Rainwater from 13 m² of carport roof, up to 0.4 l/s, leaves a drain box through this part and falls into a plumb downpipe of 60 mm with a 2 mm wall. The box's 1.5 mm floor slopes at 7° and has a slot of 79 × 67 mm, because the pipe may stand 10 mm off along the row and 4 mm across it; a loose flange plate lies on the floor, covers the slot and carries this part. On the pipe's axis its mouth lies 5 mm below the floor's underside, and its first bend begins 90 mm below the mouth. It hangs outdoors, always wet in rain, and 600 a year are wanted.

The pipe is plumb and the floor isn't, so the outlet has to change from one to the other. I use a straight tube whose head is sawn at 7°. It is welded under the flange plate, lies flat against it, and hangs plumb into the pipe.

The tube is 55 mm outside, which leaves 0.5 mm all round in the pipe's 56 mm bore. With a wall of 1.5 mm its own bore is 52 mm. Treated as a round weir, that rim passes 0.4 l/s with about 13 mm of water over it. On its axis the tube is 42 mm long. Less 1.5 mm of floor and the 5 mm gap, about 35 mm lap inside the pipe, well short of the bend.

In the slot the tube has 12 mm of room each way along the row and about 6 mm across, enough for the pipe's 10 and 4 mm. It is galvanised steel, primed and powder coated after welding.

CAD program (OpenSCAD, mm):

```openscad
// Drain outlet.

$fn = 192;

PITCH = 7;
GUTTER_T = 1.5;
OUTLET_D = 55;
OUTLET_L = 42;

eps = 0.01;

module tube() {
    difference() {
        cylinder(d = OUTLET_D, h = 2 * OUTLET_L, center = true);
        cylinder(r = OUTLET_D / 2 - GUTTER_T, h = 2 * OUTLET_L + 2 * eps, center = true);
    }
}

// The top of the tube follows the slope of the drain box's floor.
difference() {
    tube();
    rotate([-PITCH, 0, 0])
        translate([-OUTLET_D, -OUTLET_D, 0])
            cube([2 * OUTLET_D, 2 * OUTLET_D, 2 * OUTLET_L]);
}
```
